Three of these hold the two plates of a small gearbox apart and in line; with two gearboxes a machine we need 300 a year. The plates' facing sides are 24 apart. At each post both have a seat of 6.02, 3.5 deep, on one axis. Beyond the seat, the upper plate has a hole of 3.4 and the lower one an M3 thread. The gears run between the plates, so their centre distances depend on how well these posts locate. When the swing arm presses into a pipette tip, a post takes up to about 160 N sideways. The nearest gear's teeth come within 8 of the post's axis, and the housing's wall within 7.4. The gearbox is closed and greased.

The seats ask for a spigot at each end, and the shoulders between them set the 24 mm gap. A bore of 3.4 lets one long M3 screw run from the upper plate through the post into the lower plate's thread. Each post then needs a single screw, and the screw only clamps.

The spigots are 5.98 across and 3 long, so they have 0.04 of play and never touch the seats' floors. The body is 9 across, which gives the plates a shoulder and stays 3.5 from the gear. With 160 N across 24 mm and both ends clamped square, the spigot's ring section of 5.98 over 3.4 sees about 100 MPa, which 6061 bears.

The posts are turned from 9 mm bar in two collet set-ups, with the outside left as it comes.

The model, in OpenSCAD:

```openscad
// Gear post.

$fn = 96;

CLEAR = 3.4;  // M3
PRESS = 0.02;
SWING_BASE = 14;
GEAR_PLATE_Z = 38;
GEAR_POST_D = 9;
SPIGOT = [6, 3];  // diameter, length

broken = 0.3;
eps = 0.01;

d = SPIGOT[0];
length = SPIGOT[1];
high = GEAR_PLATE_Z - SWING_BASE;

// Round from z = 0 to h with both outer edges chamfered by `broken`.
module broken_round(d, h) {
    rotate_extrude()
        polygon([
            [0, 0],
            [d / 2 - broken, 0],
            [d / 2, broken],
            [d / 2, h - broken],
            [d / 2 - broken, h],
            [0, h]
        ]);
}

// Cutter for a bore from z = 0 to h with both mouths chamfered by `broken`.
module broken_bore(d, h) {
    translate([0, 0, -eps])
        cylinder(d = d, h = h + 2 * eps);
    translate([0, 0, -eps])
        cylinder(r1 = d / 2 + broken + eps, r2 = d / 2 - eps, h = broken + 2 * eps);
    translate([0, 0, h - broken - eps])
        cylinder(r1 = d / 2 - eps, r2 = d / 2 + broken + eps, h = broken + 2 * eps);
}

difference() {
    union() {
        broken_round(GEAR_POST_D, high);
        // spigots at both ends
        translate([0, 0, -length])
            broken_round(d - PRESS, high + 2 * length);
    }
    translate([0, 0, -length])
        broken_bore(CLEAR, high + 2 * length);
}
```
